On a wearable measuring arm, this part turns about the elbow axis and carries the forearm's rod. Datum: the elbow axis, on the face toward the upper-arm bar.

**Along the axis**
- A bearing sleeve, 21.5 mm in diameter and 18 mm long, enters from the datum face. Its flange is 2 mm thick and turned to 26.8 mm, with three flats 11 mm from its axis: two parallel to the forearm, and one square to it on the side away from the rod. They set the elbow's stop dog, which stands on the flange on the rod's side.
- Behind the sleeve turns the shaft's head, 13.4 mm in diameter. It ends 21.5 mm from the face.
- A 1 mm sensor board, 17 mm long in the forearm's direction and 12.8 mm wide, lies with its back 24.3 mm from the face. A 30 mm cap covers it, with 2.2 mm thread-forming screws at ±11.5 mm, square to the forearm.

**Square to the axis**
- The forearm rod, 7.94 mm thick, lies 16.5 mm behind the face; its end is 13 mm from the axis.
- A cuff carrier with a 15.2 mm bore slides over the rod's mounting and stops on its end, 28 mm out. One 2.5 mm pin, 18.5 mm out and parallel to the elbow axis, holds carrier, mounting and rod.

**Load:** 20 N across the forearm, 280 mm from the axis. **Volume:** 20 a year.

This is a cup for the bearing sleeve with a boss for the rod. The two bores cross at right angles and the cup has a stepped inside, so at 20 a year I have it sintered in PA12.

The cup is 30 mm outside, to match the cap, and 24.3 mm deep. Its bores are 0.2 mm larger than the sleeve, for adhesive. That leaves about 4 mm of wall round the sleeve and 1.5 mm round the flange, whose flats fit a matching pocket.

The boss is 15 mm thick and ends 28 mm from the axis. At its root the load gives 20 x 265 = 5300 N mm on a section modulus of 303 mm³: 17.5 MPa. With the load along the elbow axis the pin hole sees about 23 MPa. Both are well below PA12's strength of over 40.

The rod's socket is 8.14 mm wide and 15 mm deep, also bonded. About 2 mm of nylon remain between its floor and the sleeve. The cross pin backs up the bond and holds the cuff carrier.

The part in CadQuery (millimetres):

```python
"""Elbow housing."""

import cadquery as cq

# Large size, bearings 6800
OUTER, SLEEVE, HOUSING = 19, 21.5, 30
SCREW_R = 11.5
DOG, DOG_R = 3.4, 11.7
BEARING_W = 5
BEARING_GAP = 6
LIP = 1.1
WAVE_H = 0.9
FRONT_BEARING = -(LIP + WAVE_H + BEARING_W)
SLEEVE_L = -FRONT_BEARING + BEARING_GAP + BEARING_W
FLANGE_T = 2
FLANGE_FLAT = 0.25
SHAFT_HEAD = 3.5
AIR_GAP, CHIP_H, BOARD_T = 0.8, 1, 1.0
HOUSING_L = SLEEVE_L + SHAFT_HEAD + AIR_GAP + CHIP_H + BOARD_T
ENCODER_D, ENCODER_W = 17, 12.8
LUG_GAP = 0.5
BOND = 0.2  # on the diameter of a bonded seat in a sintered piece
PILOT = 1.7
ROD_D = 7.938
ROD_BOSS = 15
CROSS_PIN = 2.5
ROD_PIN = 5.5
ELBOW_FLOOR, ELBOW_BOSS = 13, 28
BAR_IN = 17

# Its flats clock the dogs in the housing; a single dog has a third flat opposite.
flange_d = 2 * DOG_R + DOG
flat = SLEEVE / 2 + FLANGE_FLAT + BOND / 2
flange_pocket = (
    cq.Workplane("XY")
    .circle((flange_d + BOND) / 2)
    .extrude(-FLANGE_T)
    .intersect(
        cq.Workplane("XY")
        .center(0, flat - HOUSING)
        .rect(2 * flat, 2 * HOUSING)
        .extrude(-FLANGE_T)
    )
)

back = cq.Workplane("XY", origin=(0, 0, -HOUSING_L))
board_pocket = (
    back.circle(ENCODER_D / 2 + 0.15)
    .extrude(BOARD_T)
    .intersect(back.rect(ENCODER_W + 0.3, 2 * ENCODER_D).extrude(BOARD_T))
)

# What a housing leaves free: flange pocket, sleeve seat, board pocket and screw pilots.
sleeve_seat = cq.Workplane("XY").circle((SLEEVE + BOND) / 2).extrude(-(SLEEVE_L + BOND))
head_room = cq.Workplane("XY").circle((OUTER - 1.6) / 2).extrude(-(SLEEVE_L + SHAFT_HEAD + 0.6))
chip_room = cq.Workplane("XY").circle((ENCODER_W - 1) / 2).extrude(-HOUSING_L)
pilots = back.pushPoints([(-SCREW_R, 0), (SCREW_R, 0)]).circle(PILOT / 2).extrude(5.5)

BAR_FACE = -(BAR_IN - LUG_GAP)

boss = (
    cq.Workplane("XZ", origin=(0, -10, BAR_FACE))
    .circle(ROD_BOSS / 2)
    .extrude(ELBOW_BOSS - 10)
)

part = (
    cq.Workplane("XY")
    .circle(HOUSING / 2)
    .extrude(-HOUSING_L)
    .faces(">Z")
    .edges()
    .chamfer(0.4)
    .union(boss)
    .cut(flange_pocket)
    .cut(sleeve_seat)
    .cut(head_room)
    .cut(chip_room)
    .cut(board_pocket)
    .cut(pilots)
)

# Blind seat of an inner rod, and the hole of its cross pin.
result = (
    part.copyWorkplane(cq.Workplane("XZ", origin=(0, -ELBOW_BOSS, BAR_FACE)))
    .circle((ROD_D + BOND) / 2)
    .cutBlind(-(ELBOW_BOSS - ELBOW_FLOOR))
    .faces("<Y")
    .edges()
    .chamfer(0.5)
    .copyWorkplane(cq.Workplane("XY", origin=(0, -ELBOW_FLOOR - ROD_PIN, 0)))
    .circle(CROSS_PIN / 2)
    .cutBlind(-HOUSING_L)
)
```
